Dust and dripping water must stay out where a tap-off box plugs onto busbar trunking (IP52). This seal sits under the box's steel floor and presses on the plastic face of the outlet.

Origin is the outlet's centre, x along the run. The floor has two openings: x -10 to 16 mm, y -47 to 63, for the contacts, and x -22 to -12, y 36 to 56, for a guide blade. The outlet's face is flat for x ±27 and y ±63, and its last contact slot ends at y = 62. Floor and face stand 2.5 mm apart, or 3 mm when the box hangs on its hooks. Other seals begin at x = 21.

The box is pushed on by hand and comes off often, so the seal should push back gently and recover. We'll need 4,000 a year.

A single frame round both floor openings does the job, cut on a steel-rule die from self-adhesive EPDM foam. The die is cheap, and the outline is all it has to make.

The foam is 4 mm thick. In the 2.5 mm gap it is squeezed by 38%, and by 25% when the box hangs 0.5 mm lower, so it stays in contact. The frame is only 4 mm wide to keep the force down: about 1,220 mm² at no more than 15 kPa is 18 N. At 8 mm wide it would be about twice that.

Inside it measures 38 x 108 mm, outside 46 x 116. At the ends it overlaps the contact opening by 1 mm and keeps 3 mm of glued width. The tight place is the end at y = 62, where only 1 mm of flat face remains beyond the last slot, and that lies under the floor's opening. The foam that the floor backs meets only the face's chamfered edge there, so that end should be watched in the IP52 test.

The model, in CadQuery:

```python
"""Outlet gasket. A narrow frame round the jaws and the guide blade."""

import cadquery as cq

JAW_X = 3
BLADE_X = -17
GASKET_T = 4
GASKET_W = 4
MOUTH_Y, MOUTH_L, MOUTH_W = 8, 26, 108  # where the jaws leave the floor

front, rear = BLADE_X - 5, JAW_X + MOUTH_L / 2
middle = ((front + rear) / 2, MOUTH_Y, -GASKET_T)

window = (
    cq.Workplane("XY", origin=middle)
    .rect(rear - front, MOUTH_W)
    .extrude(GASKET_T)
    .edges("|Z")
    .fillet(2)
)

result = (
    cq.Workplane("XY", origin=middle)
    .rect(rear - front + 2 * GASKET_W, MOUTH_W + 2 * GASKET_W)
    .extrude(GASKET_T)
    .edges("|Z")
    .fillet(4)
    .cut(window)
)
```
